One pulley is to serve six places in a toy car, 120,000 a year. Two are the 1-to-1 step of a three-speed drive, on upright shafts 43 mm apart. The rubber band there is 1.2 mm square and 115 round when slack; the other steps stretch it to about 130, and this one should come within a few millimetres of that. Three pulleys of different diameters share the 16.7 mm of each shaft that stands above a plate. The other four drive the rear axle from the front one with similar bands. Every shaft is plain Ø2 steel rod. Pupils push the pulleys on by hand, and they must then pass 10 N mm, where the band slips.

The diameter follows from the band. Two pulleys of Ø18 with grooves 1.5 deep give a loop of 86 + π × 15 = 133 mm, close to the other steps. The groove is 1.3 wide at its root and opens outward, so the 1.2 band drops in and lies below the rim.

Three pulleys on 16.7 mm leave 5.5 each: a 3.5 rim and a Ø5 hub that stands out by 2 and keeps neighbouring rims apart.

A hand push and plain rod mean a press fit. The bore is Ø1.92 over 2 mm only, which takes about 60 N, and the rest is a Ø2.05 guide that keeps the pulley square. This stretches the bore by 4 %, which PP bears without cracking. The rim is dished from the hub side to leave walls of 1.5, so it cools evenly. The mould needs slides for the groove.

The model, in build123d:

```python
"""Middle pulley."""

import math
from build123d import *

DRAFT = 1
SHUT_OFF_DRAFT = 3
ROOT_R = 0.5  # inside corners of the mouldings
PRESS_BORE, GUIDE_BORE = 1.92, 2.05  # a long hub is tight over its grip, and the rest of its bore keeps it square
PULLEY_GRIP = 2
LEAD_IN = 0.3
MIDDLE_D = 18
PULLEY_L, PULLEY_RIM, PULLEY_LIP, PULLEY_WALL, HUB_D = 5.5, 3.5, 0.8, 1.5, 5
GROOVE_DEPTH, GROOVE_ROOT = 1.5, 1.3
GROOVE_Z = PULLEY_L - PULLEY_RIM / 2


def circles(part, radius, z):
    return [e for e in part.edges().filter_by(GeomType.CIRCLE) if abs(e.radius - radius) < 0.2 and abs(e.arc_center.Z - z) < 0.01 and e.is_closed]


def press_bore(start, end, grip=None, blind=False):
    """Bore for a 2 mm shaft, with a lead-in at each open end. With a grip, only that length next to its end is tight."""
    tight, guide, mouth = PRESS_BORE / 2, GUIDE_BORE / 2, (GUIDE_BORE + LEAD_IN) / 2
    lead_in = math.copysign(LEAD_IN, end - start)
    last = end if blind else end - lead_in
    first = last - math.copysign(grip, lead_in) if grip else start + lead_in
    near_end = [(mouth, start), (guide, start + lead_in), (guide, first - lead_in)] if grip else [(mouth, start)]
    far_end = [] if blind else [(mouth, end)]
    with BuildPart(mode=Mode.PRIVATE) as bore:
        with BuildSketch(Plane.XZ):
            Polygon((0, start), *near_end, (tight, first), (tight, last), *far_end, (0, end), align=None)
        revolve(axis=Axis.Z)
    return bore.part


diameter = MIDDLE_D
dished = True

r, root, under = diameter / 2, diameter / 2 - GROOVE_DEPTH, PULLEY_L - PULLEY_RIM
with BuildPart() as wheel:
    with BuildSketch(Plane.XZ):
        Polygon((0, under), (r, under), (r, under + PULLEY_LIP), (root, GROOVE_Z - GROOVE_ROOT / 2), (root, GROOVE_Z + GROOVE_ROOT / 2),
                (r, PULLEY_L - PULLEY_LIP), (r, PULLEY_L), (0, PULLEY_L), align=None)
    revolve(axis=Axis.Z)
    floor = PULLEY_L - PULLEY_WALL if dished else under
    if dished:
        with BuildSketch(Plane.XY.offset(under)):
            Circle(root - PULLEY_WALL)
        extrude(amount=floor - under, taper=SHUT_OFF_DRAFT, mode=Mode.SUBTRACT)
        fillet(circles(wheel, root - PULLEY_WALL, floor), ROOT_R)
    with BuildSketch(Plane.XY.offset(floor)):
        Circle(HUB_D / 2)
    extrude(amount=-floor, taper=DRAFT)
    fillet(circles(wheel, HUB_D / 2, floor), ROOT_R)
    add(press_bore(0, PULLEY_L, PULLEY_GRIP), mode=Mode.SUBTRACT)

result = wheel.part
```
